Between a breaker's heavily loaded pawl and the small hook that trips it, a latch has to reduce the force. Positions are from the latch's pivot, a 10 mm bush, seen from the front.

- Pawl: its round rim stands 10 mm right, 30 up, and pushes left with up to 1.2 kN.
- Hook: 4 mm thick, 83 mm left; its ledge is 99 mm up and 2.4 mm deep. An 80 N striker must pull it away, so its load should be small. Unloaded, the latch stands 1 mm above the ledge.
- Return catch: turns on an M6 screw 1 mm left, 18 up, against a 5 mm pin 20 mm higher. If the hand lever is forced back, the catch adds 2.0 kN on a line 13.6 mm from the pivot, while the pawl pushes with 0.67 kN.
- A light return spring is anchored 1 mm right, 150 up.
- Swing when tripped: 17° anticlockwise.
- Depth 5.7 mm. 2,000 a year.

An angled lever does the reduction: the pawl pushes 30 mm from the pivot, the hook holds at 83 mm. In normal service the hook carries 1.2 x 30/83 = 0.43 kN. With the hand lever forced back it is (0.67 x 30 + 2.0 x 13.6)/83 = 0.57 kN.

The upright is 15 mm wide and the arm to the hook 14 mm deep. A round pad of 6 mm radius stands out from the upright and meets the pawl's rim, so contact stays smooth as the latch swings.

The weakest place is the return spring's pin hole in the arm, 64 mm from the hook. There 570 N x 64 mm over 115 mm³ makes 317 MPa. S355 would have little in hand, and the hook's ledge bears on only 4 x 2.4 mm of edge, which must not wear round. I therefore use 450 HB plate, 5 mm thick. It is laser-cut, the pivot and pin holes are reamed, and the catch's M6 thread is tapped straight into it.

The part in build123d (millimetres):

```python
"""Trip latch."""

from functools import cache
from build123d import *

CLOSE_Z = 892
BREAKER_X = 155
BUTTON_AT = (-4, 1022)
CAM_T = 5
PAWL_RIM = 66
LATCH_PIVOT = (79, 862)
LATCH_Z = 962
LATCH_SPRING = [(60, 967), (80, 1012)]
CATCH_PIVOT = (78, 880)
CATCH_STOP = (78, 900)
TIGHT = 0.03  # what a press fit has in its sizes
CUT = Mode.SUBTRACT


def raised(sketch, z0, z1, on=Plane.XY, mode=Mode.ADD, draft=0):
    """A sketch extruded from z0 to z1 above a plane."""
    extrude(on.offset(z0) * sketch, abs(z1 - z0), dir=on.z_dir * (1 if z1 > z0 else -1), taper=draft, mode=mode)


def rounds(d, z0, z1, at=((0, 0),), on=Plane.XY, mode=Mode.ADD):
    with Locations(*(on.location * Pos(x, y, (z0 + z1) / 2) for x, y in at)):
        Cylinder(d / 2, abs(z1 - z0), mode=mode)


def holes(d, z0, z1, at=((0, 0),), on=Plane.XY):
    rounds(d, z0, z1, at, on, CUT)


def seats(d, t, at=((0, 0),)):
    """Reamed holes that grip a dowel or a bush."""
    holes(d - TIGHT, 0, t, at)


def outline(points, r=0):
    """A polygon with all corners rounded by r; a third number rounds that corner alone."""
    corners = [p[:2] for p in points]
    area = sum(a[0] * b[1] - b[0] * a[1] for a, b in zip(corners, corners[1:] + corners[:1]))
    with BuildSketch() as s:
        Polygon(*(corners if area > 0 else corners[::-1]), align=None)
        if r:
            fillet(s.vertices(), r)
        for x, y, radius in (p for p in points if len(p) > 2):
            fillet(s.vertices().sort_by_distance((x, y, 0))[0], radius)
    return s.sketch


@cache
def make_trip_latch():
    """Its pad holds the pawl in; its long arm rests on the hook."""
    pad = (BREAKER_X - PAWL_RIM - 6 - LATCH_PIVOT[0], CLOSE_Z - LATCH_PIVOT[1])
    low, end = LATCH_Z - LATCH_PIVOT[1], BUTTON_AT[0] - 6 - LATCH_PIVOT[0]
    spring, catch, stop = ((x - LATCH_PIVOT[0], z - LATCH_PIVOT[1]) for x, z in (LATCH_SPRING[0], CATCH_PIVOT, CATCH_STOP))
    with BuildPart() as p:
        raised(outline([(-9, 0), (6, 0), (6, low + 14), (end, low + 14), (end, low), (-9, low)], 2), 0, CAM_T)
        rounds(20, 0, CAM_T)
        rounds(12, 0, CAM_T, [pad])
        holes(10.1, 0, CAM_T)
        holes(6, 0, CAM_T, [catch])
        seats(5, CAM_T, [spring, stop])
    return p.part


result = make_trip_latch()
```
